This head holds a glass cutter's wheel. It slides back 2 mm on a fixed stem when pressed, and swivels. Distances run forward from the nose's face, head at rest.

- Stem: 4.42 mm across to 8, tapering to 4.02 at 10; then 2.92, ending in a 31° cone (2.52 to 2 mm) with its tip at 23.5. The tip stops the head, which must not touch the nose.
- Spring: 4 mm outside, from 10 to 16.5.
- Wheel: 4 × 1 mm on a 1.27 × 4.4 mm carbide pin, at 28.5 and 1.5 mm off the axis. A 1.5 mm wick ends at 25.7.
- M2 screw at 7.0, in the wheel's plane on its offset side, seating 6.5 mm from the axis; head 3.5 × 1.3 mm, sunk. Its 5 mm shank ends in a dog that rides in a notch in the stem, 0.5 mm off the notch's floor, which lies 1 mm from the axis; this keeps the head on and limits its swivel.
- 44 N, leaning 30° in the wheel's plane.
- Score within 3 mm of a ruler on either side.
- Bright finish; 200,000 a year.

The shape is a flat five-sided block, needed in quantity, so it is die-cast in zinc, machined and chrome plated. The back face sits 2.5 mm from the nose, leaving 0.5 mm when pressed.

The flats close by 1° each, from 6 mm thick at the back. The score lies 2.5 mm from a ruler, yet 0.6 mm of wall remains over the bores past their lead-in. These are 4.5 mm for the barrel, 4.3 mm for the spring, 3 mm for the spout with a stop cone 23 mm from the back, and a 2 mm oilway that steadies the wick.

The 38° slopes and 1.4 mm tip round the axle let the wheel stand 0.6 mm proud at 30° of lean. A 1.2 mm sawn slot frees it. The axle hole is 1.25 mm, a press fit, and each mouth is staked to 0.9 mm because zinc relaxes.

The 15.8 mm width sinks the screw's head in a 3.8 mm counterbore.

The part in FreeCAD (millimetres):

```python
"""Head. Heights (z) run forward from its back face, which at rest is 2.5 mm ahead of the nose's face."""

import FreeCAD as App
import Part
from FreeCAD import Vector
from math import cos, radians, sin, tan

HEAD_W, HEAD_T, HEAD_EDGE = 15.8, 6, 0.3
FLAT_TAPER = 1  # degrees: the flats close in toward the wheel, so that the score lies 2.5 from a ruler
DRAFT = 1.5  # on the cast rim
AXLE_X, AXLE_Z, SLOPE = 1.5, 26, 38
AXLE_HOLE = 1.25
STAKE_D, LIP_D, LIP_T = 1.6, 0.9, 0.2  # a flat punch closes the hole's rim over each end of the axle
TIP_R = 1.4  # leaves a wall round the axle
BORE_D = 4.5
BORE_L, BORE_LEAD = 8.5, 0.3
POCKET_D, POCKET_L = 4.3, 14  # its floor seats the spring
GUIDE_D, GUIDE_L = 3, 23  # runs on the spout close to the wheel; pressed, its cone pivots on the spout's tip
OILWAY_D, OILWAY_L = 2, 25  # holds the wick's end against the wheel
SLOT_W, SLOT_Z = 1.2, 23.5  # one pass of a stock slitting saw; the wheel runs free between the plated cheeks
SCREW_Z, COUNTERBORE_D = 4.5, 3.8
RUN_OUT_D, RUN_OUT_L = 2.4, 0.5  # clears the end of the screw's thread
NOTCH_FLOOR = 1
SCREW_D = 2
SCREW_L = 5
DOG_GAP = 0.5
WHEEL_D = 4
AXLE_L = 4.4
DRILL_POINT = tan(radians(31)) / 2  # of a drill's diameter
SCREW_SEAT = NOTCH_FLOOR + DOG_GAP + SCREW_L


def head_casting():
    """The five-sided block, its rim drafted both ways from the wheel's plane and its back cut square."""
    outlines, faces = [], []
    for y in (0, -HEAD_T):
        inset = -y * tan(radians(DRAFT))
        half_w, tip_r = HEAD_W / 2 - inset, TIP_R - inset
        apex = AXLE_Z + tip_r / cos(radians(SLOPE))
        right, left = [Vector(x, y, apex - abs(x - AXLE_X) * tan(radians(SLOPE))) for x in (half_w, -half_w)]
        tip_x, tip_z = tip_r * sin(radians(SLOPE)), tip_r * cos(radians(SLOPE))
        points = [
            Vector(AXLE_X - tip_x, y, AXLE_Z + tip_z),
            left,
            Vector(-half_w, y, -1 + inset),
            Vector(half_w, y, -1 + inset),
            right,
            Vector(AXLE_X + tip_x, y, AXLE_Z + tip_z),
        ]
        tip = Part.Arc(points[-1], Vector(AXLE_X, y, AXLE_Z + tip_r), points[0]).toShape()
        faces.append(Part.Face(Part.Wire(Part.makePolygon(points).Edges + [tip])))
        outlines.append(points)

    near, far = outlines
    for i in range(len(near) - 1):
        faces.append(Part.Face(Part.makePolygon([near[i], near[i + 1], far[i + 1], far[i], near[i]])))
    faces.append(Part.makeLine(near[0], far[0]).revolve(Vector(AXLE_X, 0, AXLE_Z), Vector(0, 1, 0), 2 * SLOPE))
    block = Part.makeSolid(Part.Shell(faces))

    flat = [Vector(-HEAD_W, z * tan(radians(FLAT_TAPER)) - HEAD_T / 2, z) for z in (-2, 30)]
    start = Vector(-HEAD_W, 1, -2)
    within_flat = Part.Face(Part.makePolygon([start, *flat, Vector(-HEAD_W, 1, 30), start])).extrude(
        Vector(2 * HEAD_W, 0, 0)
    )
    above_back = Part.makeBox(2 * HEAD_W, 4 * HEAD_T, 30, Vector(-HEAD_W, -2 * HEAD_T, 0))

    half = block.common(within_flat)
    flat_face = min(half.Faces, key=lambda face: face.CenterOfMass.y)
    half = half.makeFillet(HEAD_EDGE, flat_face.Edges).common(above_back)
    return half.fuse(half.mirror(Vector(0, 0, 0), Vector(0, 1, 0))).removeSplitter()


def head_blank():
    """The head as machined, before the axle is staked in."""
    bores = [(BORE_D + 2 * BORE_LEAD, 0), (BORE_D, BORE_LEAD), (BORE_D, BORE_L), (POCKET_D, BORE_L), (POCKET_D, POCKET_L),
             (GUIDE_D, POCKET_L), (GUIDE_D, GUIDE_L - (GUIDE_D - OILWAY_D) * DRILL_POINT), (OILWAY_D, GUIDE_L),
             (OILWAY_D, OILWAY_L), (0, OILWAY_L + OILWAY_D * DRILL_POINT)]
    profile = [Vector(0, 0, 0)] + [Vector(d / 2, 0, z) for d, z in bores] + [Vector(0, 0, 0)]
    bore = Part.Face(Part.makePolygon(profile)).revolve(Vector(0, 0, 0), Vector(0, 0, 1), 360)
    slot = Part.makeBox(HEAD_W, SLOT_W, WHEEL_D, Vector(-HEAD_W / 2, -SLOT_W / 2, SLOT_Z))
    axle_hole = Part.makeCylinder(AXLE_HOLE / 2, 2 * HEAD_T, Vector(AXLE_X, -HEAD_T, AXLE_Z), Vector(0, 1, 0))
    seat = Vector(SCREW_SEAT, 0, SCREW_Z)
    return (
        head_casting()
        .cut(bore)
        .cut(slot)
        .cut(axle_hole)
        .cut(Part.makeCylinder(COUNTERBORE_D / 2, HEAD_W / 2, seat, Vector(1, 0, 0)))
        .cut(Part.makeCylinder(RUN_OUT_D / 2, RUN_OUT_L, seat, Vector(-1, 0, 0)))
        .cut(Part.makeCylinder(SCREW_D / 2, SCREW_SEAT, seat, Vector(-1, 0, 0)))
        .removeSplitter()
    )


head = head_blank()
for side in (1, -1):
    stake = Vector(AXLE_X, -side * (AXLE_L / 2 + LIP_T), AXLE_Z)
    outward, inward = Vector(0, -side, 0), Vector(0, side, 0)
    head = (
        head.cut(Part.makeCylinder(STAKE_D / 2, HEAD_T / 2, stake, outward))
        .fuse(Part.makeCylinder(STAKE_D / 2, LIP_T, stake, inward))
        .removeSplitter()
        .cut(Part.makeCylinder(LIP_D / 2, LIP_T, stake, inward))
    )

result = head.removeSplitter()
Part.show(result)
```
